- The link between a robot's forearm drive and its wrist fork, with cables coiled inside.
- Datum: the drive's face, with a spigot of 88 mm, 4 high, and eight M6 threads on a 116 circle, the first 22.5° off upright.
- The fork's face lies exactly 264 mm ahead. It has a bore of 90, 5 deep, and four M8 threads at ±46 sideways and ±44 upright. The face is about 115 high.
- The cable coil is 74 across. Near the front, a rubber disc of 86 x 6 must be held in a bore of 85.
- Users want two M5 threads on top, for hose clamps.
- Load: about 620 N m of bending at worst, and 137 N m of torsion. A 20 kg load acts 454 mm beyond the front face.
- Each kilogram costs the shoulder 11.5 N m, and only about 60 are left.
- Sand foundry, no metal moulds. 400 a year, in coolant splash.

Weight decides the material. In A356-T6 the tube weighs about 1.8 kg. In iron it would be 4.9, and the extra 3.1 would take 36 of the shoulder's last 60 N m.

A round tube of 98 with a bore of 82 clears the coil by 4 all round. The wall of 8 sees only 620,000 / 47,100 mm³ = 13 MPa, and its bending lets the load sag by about 0.1 mm.

It is sand cast on a round core, heat treated, then machined from both ends, from above and, behind the flanges, from the side. The rear flange is round, 132 across, and bored 88 for the drive's spigot. The front one is nearly square, 114 by 108, to hold the four corner screws within the fork's face, and has its own spigot of 90. Both are 9 thick, with machined seats behind for the screws' washers.

A bore of 85 runs 26 deep from the front and ends in a shoulder for the rubber disc. Two raised pads give the M5 threads enough metal.

CAD program (CadQuery, mm):

```python
"""Forearm tube: origin on the drive's face, z toward the wrist, y up."""

import cadquery as cq

STOCK = 3  # half the height of the facing cuts; the casting has 2 to take off on its ends and pads
LEAD = 0.5  # lead-in chamfer of seats, spigots and shaft ends
SLIP = 0.04  # a pilot's clearance, off the spigot
PITCH = {5: 0.8}
CLEAR = {6: 6.6, 8: 9}
DRILL_POINT = 0.3  # x d, at 118 degrees


def revolved(profile, plane="XZ", origin=(0, 0, 0)):
    """Revolves corners (r, height) about the plane's y axis."""
    return cq.Workplane(plane, origin=origin).polyline(profile).close().revolve(360, (0, 0), (0, 1))


TUBE_D, TUBE_LENGTH, TUBE_FLANGE_D, TUBE_FLANGE = 98, 264, 132, 9
TUBE_PLATE = [(-57, 0), (-55, -54), (55, -54), (57, 0), (55, 54), (-55, 54)]
TUBE_PADS = 55
TUBE_PADS_AT = [(0, 82), (0, 168)]
TUBE_SPIGOT = (90, 4)


def forearm_skin():
    r, back, end = TUBE_D / 2, TUBE_LENGTH - TUBE_FLANGE - 2, TUBE_LENGTH + TUBE_SPIGOT[1]
    plate = (
        cq.Workplane("XY")
        .polyline(TUBE_PLATE).close()
        .extrude(end + 2)
        .edges("|Z and (>Y or <Y)").fillet(12)
    )
    barrel = (
        revolved([(0, -2), (TUBE_FLANGE_D / 2, -2), (TUBE_FLANGE_D / 2, TUBE_FLANGE + 1.5),
                  (r, TUBE_FLANGE + 3.5), (r, TUBE_LENGTH - 4), (0, TUBE_LENGTH - 4)])
        .edges("%CIRCLE")
        .filter(lambda e: abs(e.Center().z - TUBE_FLANGE - 3.5) < 0.1)
        .fillet(3)
    )
    skin = (
        cq.Workplane("YZ")
        .polyline([(-60, back), (0, back - 1.2), (60, back), (60, end + 2), (-60, end + 2)]).close()
        .extrude(60, both=True)
        .intersect(plate)
        .union(barrel)
        .edges(cq.selectors.BoxSelector((-r - 3, -r - 3, back - 3), (r + 3, r + 3, back + 2), boundingbox=True))
        .fillet(3)
    )
    for x, z in TUBE_PADS_AT:  # pads for the user's hose clamps
        skin = skin.union(revolved([(0, -11), (14, -11), (10, 2), (0, 2)], "XY", (x, TUBE_PADS, z)))
    return skin


TUBE_BORE = 82
TUBE_SEAT = (88, 8)
TUBE_NECK = 103  # inside this diameter the flanges' backs stay as cast
WRIST_CLAMP_SEAT = (85, 26)

end = TUBE_LENGTH + TUBE_SPIGOT[1]
tube = forearm_skin()
tube = tube.cut(cq.Workplane("XY", origin=(0, 0, -10)).circle(TUBE_BORE / 2).extrude(TUBE_LENGTH + 20))
tube = tube.cut(cq.Workplane("XY").circle(TUBE_FLANGE_D / 2 + 2).extrude(-2 * STOCK))

# spigot and the shoulder round it
r = (TUBE_SPIGOT[0] - SLIP) / 2
tube = tube.cut(revolved(
    [(0, 0), (r - LEAD, 0), (r, -LEAD), (r, -TUBE_SPIGOT[1]), (90, -TUBE_SPIGOT[1]), (90, 2 * STOCK), (0, 2 * STOCK)],
    origin=(0, 0, end),
))

for low in (TUBE_FLANGE, TUBE_LENGTH - TUBE_FLANGE - 6):  # seats of the screw heads
    tube = tube.cut(cq.Workplane("XY", origin=(0, 0, low)).circle(90).circle(TUBE_NECK / 2).extrude(6))

for x, z in TUBE_PADS_AT:
    tube = tube.cut(cq.Workplane("XZ", origin=(x, TUBE_PADS, z)).circle(15).extrude(-2 * STOCK))

# stepped bores with lead-ins
d, depth = TUBE_SEAT
tube = tube.cut(revolved([(0, 0), (d / 2 + LEAD, 0), (d / 2, LEAD), (d / 2, depth), (0, depth)]))
d, depth = WRIST_CLAMP_SEAT
tube = tube.cut(revolved(
    [(0, 0), (d / 2 + LEAD, 0), (d / 2, -LEAD), (d / 2, -depth), (0, -depth)],
    origin=(0, 0, end),
))

# screw holes of the flanges
tube = tube.cut(
    cq.Workplane("XY").polarArray(116 / 2, 22.5, 360, 8).circle(CLEAR[6] / 2).extrude(TUBE_FLANGE)
)
tube = tube.cut(
    cq.Workplane("XY", origin=(0, 0, TUBE_LENGTH))
    .rarray(2 * 46, 2 * 44, 2, 2).circle(CLEAR[8] / 2).extrude(-TUBE_FLANGE)
)

# tapped holes of the pads
d, depth = 5, 8
drill, drill_depth = d - PITCH[d], depth + 2 * PITCH[d]
for x, z in TUBE_PADS_AT:
    tube = tube.cut(revolved(
        [(0, 0), (d / 2, 0), (d / 2, -depth), (drill / 2, -depth), (drill / 2, -drill_depth),
         (0, -drill_depth - DRILL_POINT * drill)],
        "XY", (x, TUBE_PADS, z),
    ))

result = tube
```
